- Housing for the upright elbow shaft of a lifting arm.
- Datum: back face of the lower bearing's cone, z up.
- Lower bearing: 55 × 90 × 23 mm taper roller, z = 0 to 23. Upper: 50 × 90 × 21.75 mm, back face at z = 112. Both cones have their backs outward.
- Below the lower bearing: shaft seal 63 × 90 × 10 mm.
- Above the upper one: tab washer and lock nut, 12.25 mm high together, 74 mm across; then a screwed cap.
- Two 12 mm plates brace the housing, from z = 2 and z = 102, between cheeks 136 mm apart. Stop horns with a 100 mm opening lie against its lower face.
- Moment: 1,090 N m.
- 40 a year.

With the bearings' centres 90 mm apart, 1,090 N m presses each with about 12 kN. Both cups are 90 mm outside, so both seats get the same bore, 89.97 mm for a press fit. Between them the bore drops to 80 mm, and the two 5 mm shoulders back the cups.

The housing is 144 mm long: 12 mm below the lower cone for the seal, and 20 mm above the upper one for nut and washer. An outside of 110 mm leaves a 10 mm wall at the seats. That takes four M4 threads for the cap in its middle, gives the horns a ring to weld to, and fits between the cheeks.

It is turned from S235 hollow bar. The bracing plates are welded on level with the bearings, where the force is, and their heat would pull a finished seat oval, so the seats are bored after welding.

CAD program (build123d, mm):

```python
"""Elbow tube. Its lower face lies on z = 0, so the brief's datum, the back of the lower cone, is at z = 12 here."""

from math import cos, radians, sin, tan
from build123d import *

SLEW_BEARING, TAPER_BEARING, ELBOW_BEARING, WRIST_BEARING = (75, 115, 25), (50, 90, 21.75), (55, 90, 23), (45, 75, 20)  # 32015, 30210, 32011, 32009
CUP_GRIP = 0.03
SLEW_BORE, TAPER_BORE, WRIST_BORE = (bearing[1] - CUP_GRIP for bearing in (SLEW_BEARING, TAPER_BEARING, WRIST_BEARING))
ELBOW_SEAL = (63, 90, 10)
ELBOW_SEAL_ROOM = ELBOW_SEAL[2] + 2
ELBOW_TUBE_D = 110
ELBOW_TUBE_H = 144
ELBOW_CAP_PCD = 100
ELBOW_NUT_ROOM = 20
ELBOW_TUBE = ([(ELBOW_TUBE_D, ELBOW_TUBE_H)], [(TAPER_BORE, ELBOW_SEAL_ROOM + ELBOW_BEARING[2]), (80, ELBOW_TUBE_H - ELBOW_SEAL_ROOM - ELBOW_NUT_ROOM - ELBOW_BEARING[2] - TAPER_BEARING[2]),
                                               (TAPER_BORE, TAPER_BEARING[2] + ELBOW_NUT_ROOM)])
PITCH = {3: 0.5, 4: 0.7, 5: 0.8, 6: 1, 8: 1.25, 10: 1.5, 12: 1.75, 16: 2}
UP = (0, 0, 1)
DOWN = (0, 0, -1)
ON_BASE = (Align.CENTER, Align.CENTER, Align.MIN)


def outline(*corners):
    """A flat outline through corners (x, y) or (x, y, radius)."""
    with BuildSketch(mode=Mode.PRIVATE) as sketch:
        points = [c[:2] for c in corners]
        area = sum(a[0] * b[1] - a[1] * b[0] for a, b in zip(points, points[1:] + points[:1]))
        Polygon(*(points if area > 0 else points[::-1]), align=None)
        for corner in corners:
            if len(corner) > 2:
                fillet(sketch.vertices().sort_by_distance(corner[:2])[0], corner[2])
    return sketch.sketch


def ring_of(diameter, count, first=0):
    return [(diameter / 2 * cos(radians(first + k * 360 / count)), diameter / 2 * sin(radians(first + k * 360 / count))) for k in range(count)]


def at(point, axis=UP):
    return Plane(origin=point, z_dir=axis).location


def bore(points, way, diameter, depth, blind=False):
    """Holes from the points along the way; a blind one ends in the drill's point."""
    with Locations(*(at(p, way) for p in points)):
        Cylinder(diameter / 2, depth, align=ON_BASE, mode=Mode.SUBTRACT)
        if blind:
            with Locations((0, 0, depth)):
                Cone(diameter / 2, 0, diameter / 2 / tan(radians(59)), align=ON_BASE, mode=Mode.SUBTRACT)


def tap(points, way, size, depth, pitch=None):
    """Blind tapped holes, drilled three pitches deeper than the thread."""
    pitch = pitch or PITCH[size]
    bore(points, way, size, depth)
    bore(points, way, round(size - pitch + 0.01, 1), depth + 3 * pitch, blind=True)


def contour(rows, inside=False):
    """(radius, z) along the rows of a turned piece. Ends and shoulders are chamfered, a thread to its root; grooves stay sharp."""
    out, points, z = -1 if inside else 1, [], 0
    radii = [d / 2 for d, _ in rows]
    step = lambda a, b: 9 if not 0 <= b < len(rows) else out * (radii[a] - radii[b])
    groove = lambda k: 0 < k < len(rows) - 1 and step(k, k - 1) < 0 and step(k, k + 1) < 0 and rows[k][1] <= 8
    for k, (r, (_, length)) in enumerate(zip(radii, rows)):
        edge = 1 if rows[k][1] > 10 and r > 15 and not inside else 0.5
        first, last = (0 if groove(n) or step(k, n) < 0.4 else min(edge, step(k, n)) for n in (k - 1, k + 1))
        points += [(r - out * first, z), (r, z + first), (r, z + length - last), (r - out * last, z + length)]
        z += length
    points = [(round(r, 4), round(z, 4)) for r, z in points]
    return [p for p, q in zip(points, [None, *points]) if p != q]


def length_of(turned):
    return sum(length for _, length in turned[0])


def turn(turned, root=0, edge=0):
    """Revolves the section of a turned piece about z; root is the radius at the foot of the shoulders that face up, edge that of its top rim."""
    outer = contour(turned[0])
    outer = [(*p, root) if root and a[1] == p[1] and a[0] - p[0] > 1.5 * root else p for a, p in zip([outer[0], *outer], outer)]
    if edge:
        outer[-2:] = [(outer[-2][0], outer[-1][1], edge)]
    inner = contour(turned[1], True) if turned[1] else [(0, 0), (0, length_of(turned))]
    revolve(Plane.XZ * outline(*outer, *reversed(inner)), Axis.Z)


with BuildPart() as p:
    turn(ELBOW_TUBE)
    tap([(x, y, ELBOW_TUBE_H) for x, y in ring_of(ELBOW_CAP_PCD, 4, 45)], DOWN, 4, 9)

result = p.part
```
